Two lifts in a floor robot end in the same bracket: one holds the brush deck, the other the squeegee. That makes 2,000 brackets a year. The datum is its underside, straight below the link pins. Two 8 mm pins cross it at heights of 28 and 66 mm, and the links between its sides are 78.4 mm wide over their bearings. The deck is a flat plate with two 5.5 mm holes, 18 mm ahead of the datum and 24 mm either side of centre. The squeegee instead hangs on an M8 pivot at the datum and must swing 15° each way; an 8 mm upright pin turns with it, 21 mm ahead of the pivot, to limit that. A snag can bring 343 N at floor level, 110 mm below the lower pin. It gets wet.

One piece serves both lifts, so it carries both hole patterns; a few extra laser cuts cost less than a second part. It is a channel folded from 3 mm stainless 304, with 80 mm between its cheeks, which leaves the links 0.8 mm a side.

The pin holes are reamed through both cheeks in line, because the links bind if the pins aren't parallel. In the floor are two 5.5 mm holes for the deck, an 8.2 mm hole for the pivot and a curved slot 8.4 mm wide. The slot's ends stop the squeegee's pin at 15°, so no separate stops are needed.

A snag of 343 N, 110 mm below the lower pin, puts 343 × 110 / 38 = 990 N on the upper one. The cheeks bend most at the lower pin, with 38 Nm. They are about 37 mm wide there, which gives some 33 MPa beside the hole. Above that they taper, as the moment falls.

The model, in CadQuery:

```python
"""Carrier."""

import math
import cadquery as cq

SHEET = 3
BEND_R = {3: 4, 4: 5, 5: 6, 6: 7}  # inside radius by thickness
CLEAR = {3: 3.4, 4: 4.5, 5: 5.5, 6: 6.6, 8: 9}  # clearance holes
CHEEK_Y = 40
LINK_GAP = 38
PIN_D = 8
CARRIER_PIN_Z = 28
SWING = 15
SWING_STOP_R = 21
SWING_STOP_D = 8

CARRIER_SCREWS = [(18, 24), (18, -24)]

y, top = CHEEK_Y + SHEET, CARRIER_PIN_Z + LINK_GAP + 11

# the folded channel
inside = (
    cq.Workplane("XY", origin=(-12, 0, SHEET))
    .box(40.5, 2 * CHEEK_Y, top, centered=(False, True, False))
    .edges("|X and <Z")
    .fillet(BEND_R[SHEET])
)
carrier = (
    cq.Workplane("XY", origin=(-12, 0, 0))
    .box(40.5, 2 * y, top, centered=(False, True, False))
    .edges("|X and <Z")
    .fillet(BEND_R[SHEET] + SHEET)
    .cut(inside)
)

# the outline of the cheeks
flank = (
    cq.Workplane("XZ")
    .polyline([(-12, -1), (28.5, -1), (28.5, 18), (11, top), (-12, top)])
    .close()
    .extrude(50, both=True)
    .edges("|Y and >Z")
    .fillet(8)
    .edges(cq.selectors.NearestToPointSelector((28.5, 0, 18)))
    .fillet(6)
)
carrier = carrier.intersect(flank)

pin_holes = (
    cq.Workplane("XZ")
    .pushPoints([(0, CARRIER_PIN_Z), (0, CARRIER_PIN_Z + LINK_GAP)])
    .circle(PIN_D / 2)
    .extrude(y + 1, both=True)
)
screw_holes = (
    cq.Workplane("XY", origin=(0, 0, -1))
    .pushPoints(CARRIER_SCREWS)
    .circle(CLEAR[5] / 2)
    .extrude(SHEET + 2)
)
pivot_hole = cq.Workplane("XY", origin=(0, 0, -1)).circle(8.2 / 2).extrude(SHEET + 2)

# the ends of the squeegee's swing
swing = math.radians(SWING - 0.5)
r_out = SWING_STOP_R + (SWING_STOP_D + 0.4) / 2
r_in = SWING_STOP_R - (SWING_STOP_D + 0.4) / 2
c, s = math.cos(swing), math.sin(swing)
swing_slot = (
    cq.Workplane("XY", origin=(0, 0, -1))
    .moveTo(r_out * c, -r_out * s)
    .threePointArc((r_out, 0), (r_out * c, r_out * s))
    .tangentArcPoint((r_in * c, r_in * s), relative=False)
    .threePointArc((r_in, 0), (r_in * c, -r_in * s))
    .tangentArcPoint((r_out * c, -r_out * s), relative=False)
    .close()
    .extrude(SHEET + 2)
)

result = carrier.cut(pin_holes).cut(screw_holes).cut(pivot_hole).cut(swing_slot)
```
